We need one housing for the three large joints of a robot arm, 180 a year. Heights z are from the turning seam, on the joint's axis.

- Gear unit: 110 mm outside, seats at z 40, twelve M4 screws on a 102 mm circle.
- Shaft seal 32 mm, z 36.5 to 40.5. Rotor bearing 37 mm, z 42 to 49.
- Motor stator 76 mm, bonded, z 53 to 73.
- Bearing plate: seats at z 80, pilot 76, four M3 on an 84.6 mm circle.
- Next link: square to the axis at z 66, mouth 69.85 out. It brings a 102 mm spigot, 10 long, with eight radial M4 threads and a 3 mm clocking pin 5.2 inside the mouth. The pin stands 1.5 proud on the gear's side, midway between two threads. A rubber band 11 wide covers them.
- Cap: seam through z 114, sloping 15° up toward the link, four M3 screws.

Cables pass from the link to the space under the cap. Loads: 217 Nm turning, when the joint's brake slips in a sudden stop, and 217 Nm bending, when the shoulder's brake does so and the base's housing holds it. Splashes and disinfectant.

Two crossing barrels with rooms on three sides would waste most of a solid block. I cast the housing in A356 by the investment process with 4 mm barrel walls, 3 mm round the finished gear pocket, and mill only seats, mouths and threads. Then it is painted.

A bulkhead splits the barrel. The gear screws into its front, with 10 mm of thread; at 217 Nm each M4 carries 217 / 0.051 / 12 = 355 N. The shaft seal and front bearing sit in its hub. Behind it rises a sleeve that holds the stator against a shoulder and ends in the bearing plate's seat, so the motor is centred from one casting.

The side port has countersunk holes for the radial screws under a recessed band track, and a keyway that lets the link in at one angle only. A 44 x 50 mm window takes the cables into the barrel. Four posts inside the wall carry the cap.

The model, in CadQuery:

```python
"""Arm housing."""

import math
import cadquery as cq

# Joint module of base, shoulder and elbow. z runs from the turning seam to the cap, x to the side port.
r, wall, face_z = 58, 4, 2
port_z, port_x, port_r, port_core_r, blend = 66, 69.85, 56.8, 46.5, 4
neck_r, band_w, seam_z = 56.3, 11, -5.2  # the band covers the radial screws
spigot_r, spigot_bore_r, seam_m, seam_n = 51, 42.5, 4, 8
seam_pin_l = 10
window = (44, 50, 81)  # cable way from port to barrel: wide, high, middle
rim_z, rim_slope, cap_z = 114, 15, 134.5
post_at, post_r, cap_m = 50.5, 3.8, 3
# strain wave gear unit, size 25
gear_r, gear_z, gear_bolt_r, gear_m = 55, 40, 51, 4
gear_n, gear_start = 12, 0
shaft_seal, seal_z = (24, 32, 4), 36.5  # lip seal: bore, outside, wide
floor_z, ledge_z, sleeve_z, sleeve_r = 45, 50, 80, 42
stator_r, stack = 38, (53, 73)
bearing, front_z = (25, 37, 7), 42  # 6805
plate_bolt_r, plate_m = 42.3, 3

CAP_ANGLES = (45, 135, 225, 315)
PLATE_ANGLES = (68, 158, 248, 338)
SEAM_PIN_D = 3
SEAL_WALL = 2.5
SLIP = 0.025
BOND = 0.025
H7 = 0.008
PITCH = {3: 0.5}
CLEAR = {4: 4.5}
SINK, SUNK = 2.24, 0.2  # a countersunk head's width over its thread, and how far it lies under the face


def tan(degrees):
    return math.tan(math.radians(degrees))


def polar(r, degrees):
    return r * math.cos(math.radians(degrees)), r * math.sin(math.radians(degrees))


def spread(count):
    """Even angles, half a step off the x axis."""
    return [(k + 0.5) * 360 / count for k in range(count)]


def turned(points, origin=(0, 0, 0)):
    """A body turned about the upright through origin, from points of radius and height."""
    return cq.Workplane("XZ", origin=origin).polyline(points).close().revolve(360, (0, 0, 0), (0, 1, 0))


def bar(radius):
    """A long round bar about z, its seam away from the port."""
    return cq.Workplane("XY").cylinder(4 * cap_z, radius).rotate((0, 0, 0), (0, 0, 1), 180)


def tapped(d, depth):
    """The tool for a blind tapped hole, its mouth at the origin."""
    core = (d - PITCH[d]) / 2
    drill_depth = depth + 2 * PITCH[d]
    return turned([(0, 0.3), (d / 2, 0.3), (d / 2, -depth), (core, -depth),
                   (core, -drill_depth), (0, -drill_depth - core * tan(31))])


def race_r(bearing):
    """Where a ball bearing's inner ring ends."""
    return (bearing[0] + 0.32 * (bearing[1] - bearing[0])) / 2


def post_tops():
    return [(x, y, round(rim_z + x * tan(rim_slope) - 4)) for x, y in (polar(post_at, a) for a in CAP_ANGLES)]


def keyway():
    """Takes the spigot's pin, so that a seam closes at one angle only."""
    reach, wide, deep = spigot_bore_r + seam_pin_l + 1.1, SEAM_PIN_D + 0.03, 2 - seam_z
    return (
        cq.Workplane("YZ", origin=(port_x, 0, port_z - reach + 5))
        .rect(wide, 10)
        .extrude(-deep)
        .edges("|X")
        .fillet(1.25)
    )


def barrel():
    """The housing's outside: barrel and side port, blended."""
    side = cq.Workplane("YZ", origin=(0, 0, port_z)).circle(port_r).extrude(port_x)
    # between the turning seam and the slanted seam to the cap
    span = (
        cq.Workplane("XZ")
        .polyline([(-100, face_z), (100, face_z),
                   (100, rim_z + 100 * tan(rim_slope)), (-100, rim_z - 100 * tan(rim_slope))])
        .close()
        .extrude(100, both=True)
    )
    return bar(r).union(side).edges("%BSPLINE").fillet(blend).intersect(span)


def gear_room():
    """The gear's pocket; the boss of the shaft seal stands in it."""
    pocket, through, seal = gear_r + SLIP, race_r(bearing) + 0.8, shaft_seal[1] / 2
    boss, shoulder, lead = seal + SEAL_WALL, seal_z + shaft_seal[2], 0.4
    return turned([(0, -10), (pocket, -10), (pocket, gear_z), (boss, gear_z), (boss, seal_z),
                   (seal + lead, seal_z), (seal, seal_z + lead), (seal, shoulder),
                   (through, shoulder), (through, front_z), (0, front_z)])


def motor_room():
    """All that is hollow behind the bulkhead; the motor sleeve, its bosses and the cap's posts stand in it."""
    seat, stator, inside, top = bearing[1] / 2 + H7, stator_r + BOND, r - wall, cap_z + 10
    hub_z, ledge, lead = front_z + bearing[2], gear_bolt_r - gear_m, 0.4
    room = (
        cq.Workplane("XZ")
        .moveTo(0, front_z)
        .lineTo(seat, front_z)
        .lineTo(seat, hub_z - lead)
        .lineTo(seat + lead, hub_z)
        .lineTo(seat + 3, hub_z)
        .lineTo(seat + 3, floor_z + 1)
        .tangentArcPoint((1, -1))
        .lineTo(stator - 1.2 - 1, floor_z)
        .tangentArcPoint((1, 1))
        .lineTo(stator - 1.2, stack[0])
        .lineTo(stator, stack[0])
        .lineTo(stator, sleeve_z - lead)
        .lineTo(stator + lead, sleeve_z)
        .lineTo(sleeve_r, sleeve_z)
        .lineTo(sleeve_r, floor_z + 1)
        .tangentArcPoint((1, -1))
        .lineTo(ledge - 1, floor_z)
        .tangentArcPoint((1, 1))
        .lineTo(ledge, ledge_z)
        .lineTo(inside - 1, ledge_z)
        .tangentArcPoint((1, 1))
        .lineTo(inside, top)
        .lineTo(0, top)
        .close()
        .revolve(360, (0, 0, 0), (0, 1, 0))
    )
    bosses = (
        cq.Workplane("XY", origin=(0, 0, gear_z))
        .pushPoints([polar(plate_bolt_r, a) for a in PLATE_ANGLES])
        .circle(plate_bolt_r - stator_r - 0.6)
        .extrude(sleeve_z - gear_z)
    )
    room = room.cut(bosses)
    for (_, _, top_z), angle in zip(post_tops(), CAP_ANGLES):
        post = (
            cq.Workplane("XY", origin=(0, 0, gear_z))
            .center(*polar(post_at + post_r, angle))
            .slot2D(4 * post_r, 2 * post_r, angle)
            .extrude(top_z - gear_z)
        )
        room = room.cut(post)
    return room


def port_room():
    """The hollow of the port, with the window through which the harness enters the barrel."""
    wide, high, middle = window
    way = (
        cq.Workplane("YZ", origin=(0, 0, middle))
        .rect(wide, high)
        .extrude(port_x)
        .edges("|X")
        .fillet(8)
    )
    return (
        cq.Workplane("YZ", origin=(0, 0, port_z))
        .circle(port_core_r)
        .extrude(port_x + 10)
        .cut(bar(r))
        .union(way)
        .cut(bar(r - wall))
    )


def housing():
    piece = barrel().cut(gear_room()).cut(motor_room()).cut(port_room())
    piece = piece.cut(turned([(gear_r - 1, face_z - 1), (gear_r + SLIP + 1.5, face_z - 1),
                              (gear_r - 1, face_z + 1.5 + SLIP)]))
    # The gear's screws stand between the cap's posts.
    gear_holes = (
        cq.Workplane("XY", origin=(0, 0, gear_z - 0.3))
        .polarArray(gear_bolt_r, gear_start, 360, gear_n)
        .circle(gear_m / 2)
        .extrude(ledge_z - gear_z + 0.3)
    )
    piece = piece.cut(gear_holes)
    for angle in PLATE_ANGLES:
        piece = piece.cut(tapped(plate_m, 7).translate((*polar(plate_bolt_r, angle), sleeve_z)))
    for place in post_tops():
        piece = piece.cut(tapped(cap_m, 7.5).translate(place))
    return piece


def port_bore(radius, depth):
    return (
        cq.Workplane("XZ", origin=(port_x, 0, port_z))
        .polyline([(-depth, 0), (-depth, radius), (-0.5, radius), (0.5, radius + 1), (0.5, 0)])
        .close()
        .revolve(360, (0, 0, 0), (1, 0, 0))
    )


def seam_hole():
    """The tool for a countersunk screw through the top of the port's neck."""
    hole_r, depth = CLEAR[seam_m] / 2, neck_r - spigot_r + 0.5
    sink_r, above = (SINK * seam_m + 2 * SUNK) / 2, 1.1
    return turned([(0, above), (sink_r + above, above), (hole_r, hole_r - sink_r), (hole_r, -depth), (0, -depth)],
                  origin=(port_x + seam_z, 0, port_z + neck_r))


def banded_housing():
    """A housing whose port takes a neighbour's output flange or a tube's end."""
    band = (
        cq.Workplane("YZ", origin=(port_x - band_w, 0, port_z))
        .circle(r + 5)
        .circle(neck_r)
        .extrude(band_w + 1)
    )
    piece = housing().cut(keyway()).cut(port_bore(spigot_r, band_w)).cut(band)
    for angle in spread(seam_n):
        piece = piece.cut(seam_hole().rotate((0, 0, port_z), (1, 0, port_z), angle))
    return piece


result = banded_housing()
```
